Each end of a magnetic bar in a grate needs a support that stands on a flat ring of 4.76 mm 304 stainless plate. Take the centre of the bar's end face as datum. The bar is 25 mm in diameter, its end is flat over 23 mm, and an M6 thread on its axis has 8 mm of full depth. The ring's face lies 18 mm below the axis and offers 10 mm of depth outward from the bar's end, over a width of 22 mm; at half of the ends, one inner corner of that area overhangs an opening by 3 mm. The end may see 200 N across the bar in any direction, or 100 N along it, from a hand wiping the grate. Nothing may stand proud on the outer side to catch that hand. The bar must come off with a hand tool. Food powders and washing water reach everything. 2,400 are needed a year.

A flat upright plate does this job, laser cut from the ring's own 4.76 mm 304 stock and welded along its outer foot. The foot is square, to give the weld a straight edge, and plate plus a 3 mm fillet takes 7.8 of the 10 mm available.

A countersunk M6 x 12 screw keeps the outside flush. Its 13.5 mm seat is 3.25 mm deep and leaves a 1.5 mm land round the 7 mm hole; the screw then enters the bar by 7.3 mm, inside the 8 mm of full thread.

The plate is 19 mm wide with a round top, so its upper part hides behind the 25 mm bar. A 100 N push along the bar bends the foot with 1,800 Nmm. Over the plate's 72 mm³ that is 25 MPa, but over the 14 mm³ of the weld's throat about 130 MPa, so the weld needs testing. After cutting, the lugs are drilled and countersunk in a jig and tumbled.

The model, in FreeCAD:

```python
"""Lug. The origin is on the rod's axis, in the face that the rod bears on; +Y is up and +Z points outward from the rod."""

import math

import FreeCAD as App
import Part
from FreeCAD import Vector

PLATE_T = 4.76  # ring and lugs, 3/16 inch stock plate
HEAD_ANGLE = 90
LUG_W = 19
AXIS_H = 18  # rod axis above the ring
LUG_HOLE_D = 7  # clearance for M6, ISO 273 coarse
SINK_D = 13.5  # seat for the ISO 10642 M6 head

left = Vector(-LUG_W / 2, 0, 0)
right = Vector(LUG_W / 2, 0, 0)
sides = Part.makePolygon([
    left,
    Vector(-LUG_W / 2, -AXIS_H, 0),
    Vector(LUG_W / 2, -AXIS_H, 0),
    right,
])
top = Part.Arc(right, Vector(0, LUG_W / 2, 0), left).toShape()
profile = Part.Wire(sides.Edges + [top])
lug = Part.Face(profile).extrude(Vector(0, 0, PLATE_T))

hole = Part.makeCylinder(LUG_HOLE_D / 2, PLATE_T)
sink_depth = SINK_D / 2 / math.tan(math.radians(HEAD_ANGLE / 2))
sink = Part.makeCone(0, SINK_D / 2, sink_depth, Vector(0, 0, PLATE_T - sink_depth))
lug = lug.cut(hole).cut(sink)

result = lug
Part.show(result)
```
